- **Job:** carry the pull between two barrels that wedge a drill head onto its column. It stays fixed in one barrel while a nut turns on its other end.
- **Datum:** the flat inner face of the fixed barrel, tapped 1/2-20 UNF with at least 18 mm of full thread.
- **Along the axis:** a loose sleeve, bore 16.27 mm, starts 5 to 9 mm from the datum. A washer with a 17 mm hole follows it.
- **Nut:** closed acorn, 5/8-18 UNF, 15.75 mm of full thread. Locked, its bearing face is 66.5 to 70.5 mm from the datum, and up to 0.25 mm nearer under load.
- **Beside it:** the column's surface passes 11.4 mm from the axis.
- **Load:** 15.7 kN pull with 24 N m twist; at worst 23.6 kN with 36 N m. Slackening twists it the other way with 17 N m, at worst 25 N m.
- **Fitting:** seated at 40 N m with ordinary tools.
- **Surroundings:** coolant, chips, yearly oiling.
- **Quantity:** 2,000 a year.

The nut's 5/8 inch thread sets the bar: 15.875 mm drawn stock, turned only at the ends. It slides through the sleeve's bore as drawn and clears the column by 3.4 mm.

One end is stepped to 12.7 mm for 17 mm and threaded 1/2-20. The shoulder seats on the barrel's face, with threadlocker in the thread against the slackening twist. Before the shoulder, an 11 mm relief gives the threading tool its run-out, with a 0.6 mm root radius.

That neck governs the material. The worst pull gives it 23.6 kN / 95 mm² = 248 MPa of tension and 138 MPa of shear, 345 MPa combined; the seating force can add to this. Pre-hardened 42CrMo4 yields at about 725 MPa. Phosphate and oil protect it.

Beyond the shoulder the stud runs 81.5 mm, which puts 11 to 15 mm into the nut. The outer thread is 24 mm long, so two jam nuts fit on it for seating and no flats are needed.

The model, in FreeCAD:

```python
"""Stud. Z = 0 is the tip's end; the datum, the fixed barrel's face, lies at Z = TIP_L, where the shoulder seats."""

import math

import FreeCAD as App
import Part
from FreeCAD import Vector

INCH = 25.4
SHANK_D = 5 / 8 * INCH
STUD_L = 98.5                       # locked, its outer end stays at least 0.5 mm short of the end of the nut's full thread
TIP_D = 1 / 2 * INCH
TIP_L = 17                          # seats on its shoulder in the fixed barrel, with high-strength threadlocker
RELIEF_D, RELIEF_W = 11, 1.5
RELIEF_ANGLE, RELIEF_R = 30, 0.6
RELIEF_FLANK = (TIP_D - RELIEF_D) / 2 / math.tan(math.radians(RELIEF_ANGLE))
THREAD_CHAMFER = 1
SHOULDER_CHAMFER = 0.2

# Half section in the XZ plane, from the tip's end up to the relief
tip = Part.makePolygon([
    Vector(0, 0, 0),
    Vector(TIP_D / 2 - THREAD_CHAMFER, 0, 0),
    Vector(TIP_D / 2, 0, THREAD_CHAMFER),
    Vector(TIP_D / 2, 0, TIP_L - RELIEF_W - RELIEF_FLANK),
    Vector(RELIEF_D / 2, 0, TIP_L - RELIEF_W),
    Vector(RELIEF_D / 2, 0, TIP_L - RELIEF_R),
])

# Thread relief, with a sloping flank and a round root at the shoulder
root_mid = RELIEF_R * (1 - math.sqrt(0.5))
root = Part.Arc(
    Vector(RELIEF_D / 2, 0, TIP_L - RELIEF_R),
    Vector(RELIEF_D / 2 + root_mid, 0, TIP_L - root_mid),
    Vector(RELIEF_D / 2 + RELIEF_R, 0, TIP_L),
).toShape()

# Shoulder and shank, closed along the axis
shank = Part.makePolygon([
    Vector(RELIEF_D / 2 + RELIEF_R, 0, TIP_L),
    Vector(SHANK_D / 2 - SHOULDER_CHAMFER, 0, TIP_L),
    Vector(SHANK_D / 2, 0, TIP_L + SHOULDER_CHAMFER),
    Vector(SHANK_D / 2, 0, STUD_L - THREAD_CHAMFER),
    Vector(SHANK_D / 2 - THREAD_CHAMFER, 0, STUD_L),
    Vector(0, 0, STUD_L),
    Vector(0, 0, 0),
])

profile = Part.Face(Part.Wire(tip.Edges + [root] + shank.Edges))
stud = profile.revolve(Vector(0, 0, 0), Vector(0, 0, 1), 360)

result = stud
Part.show(result)
```
